The top deck joins a drone's four arms and carries its equipment. Datum: plate centre, nose to −y, millimetres.

M3 screws: spacers (±29, ±30) and (±29, ±85); arms, underneath, (±39, ±71) and (±39, ±99); mast (±8, 49) and (±8, 65). Screws of 2 to 2.2 mm: power board (±7.5, 81) and (±22, 116); its cover (±32, 110); camera bar (±21, −109.2). Rubber mounts with 7 mm necks, made for 2 mm plate: (±29, −58) and (±29, 50).

A battery socket 15.6 wide hangs through the tail from y = 106.7 backwards. Camera leads rise at (0, −69), and plugs of 10.2 x 5.2 at (±17.5, 57). Leads are tied underneath at x = ±20, y = ±20.

Each rotor lifts 7.9 N at (±127, ±127). Landings at 1 m/s, 1.9 kg. Outdoors, dry; 2,000 a year.

The rubber mounts fix the thickness at 2 mm. G10 routed from sheet gives a light, insulating deck with every hole cut in one setting. It measures 96 x 240 mm and narrows to 76 mm at the middle, where no arms bolt on.

Along the centreline about 130 mm of laminate remains beside the openings. Two rotors a side give about 2 x 7.9 x 127 / (130 x 2² / 6) = 23 MPa. The weakest section runs across the middle, where only 76 - 36 = 40 mm remains beside the window: the two front or rear rotors give up to 2 x 7.9 x 127 / (40 x 2² / 6) = 75 MPa if the deck carries them alone. That is about a quarter of G10's bending strength of some 300 MPa, so the deck is strong enough for flight; the landing needs a test.

A 36 x 70 mm window lightens the middle. Small slots beside it leave a 4.4 mm strip for the cable ties to grip. The plug slots are 14 x 8 mm: with a 0.8 mm rubber lining they still pass the plugs. The camera leads get a 50 x 8 mm slot. The tail notch is 17.6 mm wide, 1 mm clear of the socket on each side. Two more slots cross the nose.

The model, in build123d:

```python
"""Top deck; z = 0 on its underside."""

import math
from build123d import *

SIDES = (-1, 1)
QUADRANTS = [(sx, sy) for sy in SIDES for sx in SIDES]
PLATE_T = 2
M3_CLEAR, M2_CLEAR = 3.2, 2.4
DECK_OUTLINE = [(38, 45), (48, 56), (48, 113), (37, 120)]  # one quarter
CABLE_SLOT_Y, CABLE_SLOT = -69, (50, 8)
PLUG_SLOT = (14, 8)  # with its grommet it passes an XT30 plug
TAIL_NOTCH = (17.6, 14.5)  # for the battery's socket
NOSE_SLOTS = [(-87, 30, 7), (-106, 30, 10)]  # y, width, length
DECK_WINDOW = (36, 70)  # lightens the middle
TIE_SPAN = 4.4
TIE_T = 1
TIE_W = 2.5
TIE_Y = 20
TIE_X = (DECK_WINDOW[0] + TIE_SPAN) / 2
SPACER_X = 29
SPACER_YS = (30, 85)
ARM_BOLTS = [(39, 71), (39, 99)]
POWER_Y = 99
POWER_POSTS = [(sx * x, y) for x, y in ((7.5, -18), (22, 17)) for sx in SIDES]
FRONT_BRANCH = (17.5, -13.5)
COVER_BOSS = (32, 11)
CASE_Y = -4
DAMPER_X = 29
DAMPER_Y = 54
DAMPER_NECK_D = 7
BAR_FACE_Y = -116
BAR_POST_X = 21
BAR_POST_BACK = 6.8
MAST_Y = 57
MAST_BOLT_PITCH = 16


def quartered(points):
    """The whole outline from its quarter at +x, +y."""
    half = points + [(-x, y) for x, y in reversed(points)]
    return half + [(-x, -y) for x, y in half]


def round_corners(sketch, corners, radius):
    fillet([v for v in sketch.vertices() if any(math.dist((v.X, v.Y), c) < 0.01 for c in corners)], radius)


SPACERS = [[(sx * SPACER_X, sy * y) for sx, sy in QUADRANTS] for y in SPACER_YS]
BOLTS = [(sx * x, sy * y) for sx, sy in QUADRANTS for x, y in ARM_BOLTS]
DAMPERS = [(sx * DAMPER_X, CASE_Y + sy * DAMPER_Y) for sx, sy in QUADRANTS]
MAST_BOLTS = [(sx * MAST_BOLT_PITCH / 2, MAST_Y + sy * MAST_BOLT_PITCH / 2) for sx, sy in QUADRANTS]
PLUG_SLOTS = [(s * FRONT_BRANCH[0], MAST_Y) for s in SIDES]
TAIL_Y = DECK_OUTLINE[-1][1]
COVER_BOSSES = [(s * COVER_BOSS[0], COVER_BOSS[1]) for s in SIDES]
BAR_POSTS = [(s * BAR_POST_X, BAR_FACE_Y + BAR_POST_BACK) for s in SIDES]

with BuildPart() as deck:
    with BuildSketch() as plan:
        Polygon(*quartered(DECK_OUTLINE), align=None)
        fillet(plan.vertices(), 4)
        RectangleRounded(*DECK_WINDOW, 5, mode=Mode.SUBTRACT)
        with Locations((0, CABLE_SLOT_Y)):
            RectangleRounded(*CABLE_SLOT, 2, mode=Mode.SUBTRACT)
        with Locations(*PLUG_SLOTS):
            RectangleRounded(*PLUG_SLOT, 2, rotation=90, mode=Mode.SUBTRACT)
        with Locations((0, TAIL_Y)):
            RectangleRounded(TAIL_NOTCH[0], 2 * TAIL_NOTCH[1], 1.5, mode=Mode.SUBTRACT)
        round_corners(plan, [(s * TAIL_NOTCH[0] / 2, TAIL_Y) for s in SIDES], 1.5)
        for y, width, length in NOSE_SLOTS:
            with Locations((0, y)):
                RectangleRounded(width, length, 2, mode=Mode.SUBTRACT)
        with GridLocations(2 * (TIE_X + TIE_T) + TIE_SPAN, 2 * TIE_Y, 2, 2):
            SlotOverall(TIE_W + 2 * TIE_T, 2 * TIE_T, rotation=90, mode=Mode.SUBTRACT)
        with Locations(*DAMPERS):
            Circle(DAMPER_NECK_D / 2, mode=Mode.SUBTRACT)
        with Locations(*SPACERS[0], *SPACERS[1], *BOLTS, *MAST_BOLTS):
            Circle(M3_CLEAR / 2, mode=Mode.SUBTRACT)
        with Locations(*BAR_POSTS, *[(x, POWER_Y + y) for x, y in POWER_POSTS + COVER_BOSSES]):
            Circle(M2_CLEAR / 2, mode=Mode.SUBTRACT)
    extrude(amount=PLATE_T)

result = deck.part
```
